- First gear of a robot's main drives, on the servo motor's shaft.
- Shaft: 19 mm, with a shoulder 30 mm from the motor's flange and its tip at 53.5 mm; a 6 × 6 × 20 mm key; an end washer of 25 mm with an M6 screw.
- Mating gears: module 2, 20° pressure angle, 20 mm wide, lying 30 to 50 mm from the flange. One drive has 78 teeth at 99 mm centres, the other 80 teeth at 101 mm. The same part must serve both.
- Peak torque 14 N m, up to 4,950 rpm, reversing, in fluid grease.
- The shop has no gear grinder.
- Needed: 800 a year.

Both centre distances give the same answer: 99 − 78 = 21 teeth, and 101 − 80 = 21. That is enough to avoid undercut.

With no grinder, flanks that distort in a quench can't be put right. So the blank is 42CrMo4 already tempered to 30 HRC, its bore is ground, and the teeth are hobbed last, true to that bore. The peak tooth force is 14 / 0.021 = 670 N. The estimated contact stress of 550 MPa stays under the 720 that this steel endures.

The gear is 24 mm wide, from the shaft's shoulder to half a millimetre past its tip. It covers the full 20 mm of either mate, holds the whole key, and lets the end washer clamp it against the shoulder. The broached keyway is 2.8 mm deep and leaves about 6 mm of steel under the teeth. Each tooth is thinned by 0.08 mm for backlash.

The part in CadQuery (millimetres):

```python
"""Main pinion. z = 0 is its end on the shaft's shoulder, 30 mm from the motor's flange; z runs toward the shaft's tip."""

import math
import cadquery as cq

LEAD_IN = 0.5
SHAFT_D = 19
MODULE, TEETH, WIDTH = 2, 21, 24
BACKLASH = 0.08
KEY_WIDTH, KEY_DEPTH = 6, 2.8  # keyway in the bore

pitch_r, step = MODULE * TEETH / 2, 360 / TEETH
tip, root = pitch_r + MODULE, pitch_r - 1.25 * MODULE


def polar(r, angle):
    return r * math.cos(math.radians(angle)), r * math.sin(math.radians(angle))


def flank(r):
    """Half the angle that an involute tooth covers at radius r."""
    pressure = math.radians(20)
    here = math.acos(min(1, pitch_r * math.cos(pressure) / r))
    return math.degrees((math.pi * MODULE / 2 - BACKLASH) / (2 * pitch_r) + math.tan(pressure) - pressure - math.tan(here) + here)


def toothed():
    """The outline of a spur gear, with a tooth on +x."""
    low = max(pitch_r - 0.9 * MODULE, pitch_r * math.cos(math.radians(20)))
    middle, foot = (low + tip) / 2, flank(low)
    outline = cq.Workplane("XY").moveTo(*polar(low, -foot))
    for k in range(TEETH):
        a = k * step
        gap = [polar(root + 0.06 * MODULE, a + step / 2 + sign * (step / 2 - foot) * 0.55) for sign in (-1, 1)]
        outline = (
            outline.threePointArc(polar(middle, a - flank(middle)), polar(tip, a - flank(tip)))
            .lineTo(*polar(tip, a + flank(tip)))
            .threePointArc(polar(middle, a + flank(middle)), polar(low, a + foot))
            .spline([gap[0], polar(root, a + step / 2), gap[1], polar(low, a + step - foot)], includeCurrent=True)
        )
    return outline.close()


keyway = cq.Workplane("XY").box(SHAFT_D / 2 + KEY_DEPTH, KEY_WIDTH, WIDTH, centered=(False, True, False))

bore_rims = cq.selectors.BoxSelector((-1, -1, -1), (1, 1, WIDTH + 1))  # the edges centred on the axis

result = (
    toothed()
    .extrude(WIDTH)
    .cut(cq.Workplane("XY").circle(SHAFT_D / 2).extrude(WIDTH))
    .edges(bore_rims)
    .chamfer(LEAD_IN)
    .cut(keyway)
)
```
